- A robot's plastic deck has a large opening for its lift. Beside the opening a strip of deck is left without support; this part carries it.
- Datum: inner face of the side frame, underside of the deck, middle of the part.
- Frame: two M5 screws come through it from outside, 100 each side of the middle and 22 below the deck.
- The deck's edge lies 80.5 mm from the frame. The lift's moving shroud passes at 85.5 and the heads of its screws at 82.75; neither must be touched.
- Cross beams stand about 148 each side of the middle.
- Load: a hand leaning on the edge, 200 N.
- Indoors. 240 a year.

The deck needs a shelf and the frame a flange to screw to, so this is an angle with one bend, laser-cut from 3 mm S235.

The shelf reaches 75 from the frame. It stays 10.5 clear of the moving shroud and 7.75 clear of its screw heads, and the deck overhangs it by only 5.5. At 270 long it fills most of the space between the beams.

A hand on the free edge bends the shelf at its fold. If only 100 mm of its length helps, that is 200 × 72 / (100 × 3² / 6) = 96 MPa.

The leg is 36 deep. Below the screws 14 mm remain to press against the frame when the shelf is loaded. Pressed-in M5 nuts sit on the leg's hidden side, so the screws go in from outside the frame.

The part in FreeCAD (millimetres):

```python
"""Deck ledge. Its leg lies against a side frame on x = 0, its top under the deck on z = 0."""

import math

import FreeCAD as App
import Part
from FreeCAD import Vector

BEAM_TAB = 36
BEAM_SCREW_DROP = 22
LEDGE_HALF, LEDGE_W, LEDGE_SCREW = 135, 75, 100  # carries the deck beside the lift opening
ANGLE_T = 3
CLINCH = {4: (5.4, 7.9), 5: (6.4, 8.7)}  # shank and body
X = Vector(1, 0, 0)
SIDES = (-1, 1)

# The section of the bent sheet; the inside radius equals the thickness
inner = ANGLE_T
outer = inner + ANGLE_T


def section_point(x, z):
    """A point of the section, at the low y end of the ledge."""
    return Vector(x, -LEDGE_HALF, z)


def bend(r):
    """A quarter arc of the bend, from the leg to the top."""
    mid = r * math.sqrt(0.5) - outer
    return Part.Arc(
        section_point(r - outer, -outer),
        section_point(mid, mid),
        section_point(-outer, r - outer),
    ).toShape()


top = Part.makePolygon([section_point(-outer, 0), section_point(-LEDGE_W, 0),
                        section_point(-LEDGE_W, -ANGLE_T), section_point(-outer, -ANGLE_T)])
leg = Part.makePolygon([section_point(-ANGLE_T, -outer), section_point(-ANGLE_T, -BEAM_TAB),
                        section_point(0, -BEAM_TAB), section_point(0, -outer)])
section = Part.Wire([bend(outer), *top.Edges, bend(inner), *leg.Edges])
ledge = Part.Face(section).extrude(Vector(0, 2 * LEDGE_HALF, 0))

for k in SIDES:
    hole = Part.makeCylinder(CLINCH[5][0] / 2, ANGLE_T,
                             Vector(-ANGLE_T, k * LEDGE_SCREW, -BEAM_SCREW_DROP), X)
    ledge = ledge.cut(hole)

result = ledge
Part.show(result)
```
